A carriage runs along a 6 m welded beam, driven by a pinion on a toothed rack. The beam is straight only within 2 mm, and no mill available takes its length. This part gives the rack a straight, level seat.

- Rack: six lengths of 1,000 mm end to end, 29 mm wide. Datum: the rack's back and the beam's near end.
- Each length has eight M8 screw holes, 9 mm in front of its back, the first 62.5 mm from its end, then every 125 mm. The screws reach down into the beam's 8 mm wall.
- Each length has two 8 mm dowels on the same line, 35 mm from its ends. They reach 7 mm below the rack.
- A bar that the rack is pushed against stands along its back.
- Load: 3.1 kN along the beam, on any one length.
- Greasy, dusty floor.
- 60 a year.

The beam cannot be machined straight, so the seat has to be a separate piece that is set straight over it. The gap is filled with epoxy, and only a light grind remains. That asks for plain flat bar: S235, 35 × 8 mm, sawn to 6,000 mm. Grinding takes up to 0.5 mm, which leaves 7.5 mm.

The 35 mm width carries the 29 mm rack, all but the last 0.5 mm at its back, where the bar stands. The 48 screw holes are 9 mm, plain clearance for M8, because the thread is in the beam and the screws clamp rack, strip and bed together.

The twelve dowel holes are reamed to 8 mm through rack and strip together, after the racks are aligned, so their distances cannot disagree. If the two dowels of one rack took all the load, each would press on the strip with 1,550 / (8 × 7) = 28 MPa, which S235 carries easily.

CAD program (FreeCAD, mm):

```python
"""Rack strip. The rack's back stands at x = 14 and its teeth point to -x; y = 0 is the beam's near end, z = 0 the strip's underside."""

import math
import FreeCAD as App
import Part
from FreeCAD import Vector

BEAM_L = 6000
STRIP_W = 35
STRIP_STOCK = 8
GRIND_STOCK = 0.5
STRIP_T = STRIP_STOCK - GRIND_STOCK
RAIL_W = 28
MODULE = 3
PINION_TEETH = 20
HELIX = 19.528
PINION_R = MODULE * PINION_TEETH / 2 / math.cos(math.radians(HELIX))
RACK_W = 29
RACK_L = 1000
RACK_HOLE_X = 17
RACK_PIN_D = 8
RACK_PIN_END = 35
DATUM_X = RAIL_W / 2
STRIP_XS = (DATUM_X - GRIND_STOCK - STRIP_W, DATUM_X - GRIND_STOCK)
RACK_STRIP_X = PINION_R + RACK_W - MODULE - DATUM_X
CLEARANCE = {2.5: 2.9, 3: 3.4, 4: 4.5, 5: 5.5, 6: 6.6, 8: 9, 10: 11, 12: 13.5, 16: 17.5}


def holes(spots, d):
    return [Part.makeCylinder(d / 2, STRIP_T + 2, Vector(x, y, -1)) for x, y in spots]


RACK_SPOTS = [(RACK_HOLE_X, 62.5 + k * 125) for k in range(8)]
RACK_HOLES = holes([(PINION_R + u - RACK_STRIP_X, v + k * RACK_L) for k in range(6) for u, v in RACK_SPOTS], CLEARANCE[8])
RACK_PIN_SPOTS = [(RACK_HOLE_X, v) for v in (RACK_PIN_END, RACK_L - RACK_PIN_END)]
RACK_PINS = holes([(PINION_R + u - RACK_STRIP_X, v + k * RACK_L) for k in range(6) for u, v in RACK_PIN_SPOTS], RACK_PIN_D)

strip = Part.makeBox(STRIP_W, BEAM_L, STRIP_T, Vector(STRIP_XS[0], 0, 0))
result = strip.cut(RACK_HOLES + RACK_PINS)
Part.show(result)
```
